Make the roof and sides of a weatherproof electronics box for a rover's deck, ten a year. Origin: middle of the foot plane, at the rear wall of the case in front; y rear, z up.

- Deck screws: M5 at x ±139.5, y 20 and 128. Round each, the foot stands on a spacer 10 across and 2 high; between them lies a foam gasket.
- Front panel: outer face at y 7; flanges 251.4 wide over all, with M4 threads at y 18, z 24 and 158, and one on its face at x -75, z 179. Rain must not run into its top joint.
- Rear frame: 252 wide, 188 high, 2 thick, rear face at y 167, fixed for good.
- Side at -x: 16.2 holes at (y 44, z 154) and (74, 138); 28 x 14 ovals at y 46, z 110, 71 and 32.
- Side at +x: 16.2 hole at (40, 58).
- Roof: 6.5 hole at x -94, y 110.
- A stop button on the rear cover is hit forward with 100 N at z 150.

Roof, sides and feet form one hat-shaped section, so a single 2 mm sheet of 5052 aluminium, laser cut and bent, makes them without a seam for rain to enter. This alloy bends at a 2 mm radius and welds well, which suits a rear frame that is fixed for good.

The shell is 256 mm wide, 190 mm high and 160 mm deep. That leaves 252 mm inside for the frame and 0.3 mm on each side of the front panel's flanges. Feet stand out 19 mm on each side, so their screws can be reached from above with the box closed.

At the front the roof runs on and turns down 18 mm, with 3 mm of air to the panel. Water drips off this lip rather than into the joint. One 4.5 mm hole ties the lip to the panel.

A blow on the stop button tips the box with 100 x 0.15 = 15 N m. It tips about the front edges of the front spacers, at y 15, as the foam ahead of them is soft. The rear screws, 113 mm behind that line, hold it with 66 N each.

The model, in CadQuery:

```python
"""Box shell. Top, sides and feet of the electronics box, with a drip lip at the front.

The case's rear wall is at y = 12 here, so each y is 12 more than in the brief.
"""

import cadquery as cq

SHEET, PLATE, BEND_R = 2, 3, 2
CLEAR = {3: 3.4, 4: 4.5, 5: 5.5, 6: 6.6, 8: 9}  # ISO 273 medium
TYRE_D = 330
AXLE_Z = TYRE_D / 2
FRAME_H = 140
FRAME_TOP = AXLE_Z + FRAME_H / 2
GASKET_GAP = 2
DECK_UNDER = FRAME_TOP + GASKET_GAP
DECK_Z = DECK_UNDER + PLATE
ANTENNA_AT = (-94, 122)
ANTENNA_HOLE = 6.5
BOX_W, BOX_H, BOX_FRONT, BOX_BACK, BOX_LIP = 256, 190, 19, 179, 18
BOX_FOOT, BOX_FOOT_HOLE = 20, 11.5  # narrow enough for the shell to be tumbled
BOX_Z, LIP_GAP, LIP_SCREW_AT = DECK_Z + GASKET_GAP, 3, (-75, 421)
BOX_SCREWS = [(s * (BOX_W / 2 + BOX_FOOT_HOLE), y) for s in (-1, 1) for y in (32, 140)]
BOX_ROWS, BOX_FRONT_SCREW_Y = (24, 158), 30
OVAL, OVALS_Y, OVALS_Z = (28, 14), 58, (352, 313, 274)
GLAND_AT, FAKRA_AT, GLAND_HOLE = (56, 396), (86, 380), 16.2
DECK_GLAND_AT = (52, 300)


def side_plane(x):
    """Across x, with y and z as its coordinates."""
    return cq.Workplane("YZ", origin=(x, 0, 0))


def front_plane(y):
    """Across y, with x and z as its coordinates; it looks forward."""
    return cq.Workplane("XZ", origin=(0, y, 0))


side, top, lip = (BOX_W - SHEET) / 2, BOX_H - SHEET / 2, BOX_FRONT - LIP_GAP - SHEET / 2
outside, inside = side + SHEET / 2, side - SHEET / 2
foot_end = side + BOX_FOOT
half = [
    (inside, BOX_H - SHEET),
    (inside, 0),
    (foot_end, 0),
    (foot_end, SHEET),
    (outside, SHEET),
    (outside, BOX_H),
]

# Top, sides and feet: the inner bends first, then the outer ones
shell = (
    front_plane(BOX_BACK)
    .polyline(half + [(-x, z) for x, z in reversed(half)])
    .close()
    .extrude(BOX_BACK - BOX_FRONT)
)
shell = (
    shell.edges("|Y")
    .filter(lambda e: abs(e.Center().x) < side + SHEET and SHEET / 2 < e.Center().z < top)
    .fillet(BEND_R)
)
shell = (
    shell.edges("|Y")
    .filter(lambda e: abs(e.Center().x) < side + SHEET and not SHEET / 2 < e.Center().z < top)
    .fillet(BEND_R + SHEET)
)

# Drip lip
lip_front, lip_back = lip - SHEET / 2, lip + SHEET / 2
drip_lip = (
    cq.Workplane("YZ")
    .polyline([
        (BOX_FRONT, BOX_H),
        (lip_front, BOX_H),
        (lip_front, BOX_H - BOX_LIP),
        (lip_back, BOX_H - BOX_LIP),
        (lip_back, BOX_H - SHEET),
        (BOX_FRONT, BOX_H - SHEET),
    ])
    .close()
    .extrude(BOX_W / 2 - 6, both=True)
    .edges(cq.selectors.NearestToPointSelector((0, lip_back, BOX_H - SHEET)))
    .fillet(BEND_R)
    .edges(cq.selectors.NearestToPointSelector((0, lip_front, BOX_H)))
    .fillet(BEND_R + SHEET)
)
shell = shell.union(drip_lip)

# Holes
wall = side_plane(SHEET - BOX_W / 2)
shell = (
    shell.copyWorkplane(front_plane(lip_front))
    .pushPoints([(LIP_SCREW_AT[0], LIP_SCREW_AT[1] - BOX_Z)])
    .hole(CLEAR[4], SHEET)
    .copyWorkplane(cq.Workplane("XY", origin=(0, 0, SHEET)))
    .pushPoints(BOX_SCREWS)
    .hole(CLEAR[5], SHEET)
    .copyWorkplane(side_plane(BOX_W / 2))
    .pushPoints([(BOX_FRONT_SCREW_Y, z) for z in BOX_ROWS])
    .hole(CLEAR[4], BOX_W)
    .copyWorkplane(wall)
    .pushPoints([(y, z - BOX_Z) for y, z in (GLAND_AT, FAKRA_AT)])
    .hole(GLAND_HOLE, SHEET)
    .copyWorkplane(wall)
    .pushPoints([(OVALS_Y, z - BOX_Z) for z in OVALS_Z])
    .slot2D(*OVAL)
    .cutBlind(-SHEET)
    .copyWorkplane(side_plane(BOX_W / 2))
    .pushPoints([(DECK_GLAND_AT[0], DECK_GLAND_AT[1] - BOX_Z)])
    .hole(GLAND_HOLE, SHEET)
    .copyWorkplane(cq.Workplane("XY", origin=(0, 0, BOX_H)))
    .pushPoints([ANTENNA_AT])
    .hole(ANTENNA_HOLE, SHEET)
)

result = shell
```
